A blower's outlet air has to get from a hose in front of the machine to a valve behind it, past the blower's foot. This part is that fixed length of line.

Take the centre of the front opening as datum, x to the right, y to the rear. The front end faces forward. The rear end is at x = -237, y = 445 mm, at the same height, and faces left. A hose of 45 mm bore pushes 34 mm onto the front. A rubber sleeve of 45 mm bore and 72 mm length joins the rear; at assembly it must slide fully onto this part. The blower's foot comes to x = -35 mm and the frame's foot to x = +42 mm. Two posts from the deck hold it at the side, 55 mm from the front end and 117 mm from the rear end. The air is warm, up to 168 m³/h and up to 0.2 bar. 150 a year.

Steel tube of 45 x 2 mm fits the hose and the sleeve directly, so no adaptors are needed. Its 41 mm bore passes 168 m³/h at 35 m/s. It also stands the warm air and can be welded to its posts, which a hose between the two feet could not.

One 90 degree bend joins the two directions. Its middle radius is 90 mm, twice the diameter, which keeps the bore round and the turn easy for the air. That leaves a straight of 355 mm at the front and 147 mm at the rear. The rear straight takes the whole 72 mm sleeve before the post gets in its way. Seen from above, the tube passes 12.5 mm from the blower's foot and 19.5 mm from the frame's. It is powder-coated after welding.

The model, in FreeCAD:

```python
"""Pressure pipe."""

import FreeCAD as App
import Part
from FreeCAD import Vector

CUFF = 34
PIPE_D = 45
PIPE_WALL = 2
PIPE_R = 90
PIPE_X = 160
PIPE_FRONT = -215
VALVE_AT = (-180, 230)
VALVE = 110
TAIL_HEX = 10
PIPE_GAP = 4
PIPE_END = VALVE_AT[0] + VALVE / 2 + TAIL_HEX + CUFF + PIPE_GAP


def rod(d):
    corner_y = VALVE_AT[1] - PIPE_FRONT
    bend_y = corner_y - PIPE_R
    end_x = PIPE_END - PIPE_X

    first = Part.makeCylinder(d / 2, bend_y, Vector(0, 0, 0), Vector(0, 1, 0))
    circle = Part.makeCircle(d / 2, Vector(0, bend_y, 0), Vector(0, 1, 0))
    disc = Part.Face(Part.Wire([circle]))
    bend = disc.revolve(Vector(-PIPE_R, bend_y, 0), Vector(0, 0, 1), 90)
    last = Part.makeCylinder(d / 2, -PIPE_R - end_x, Vector(-PIPE_R, corner_y, 0), Vector(-1, 0, 0))
    return first.multiFuse([bend, last]).removeSplitter()


result = rod(PIPE_D).cut(rod(PIPE_D - 2 * PIPE_WALL))
Part.show(result)
```
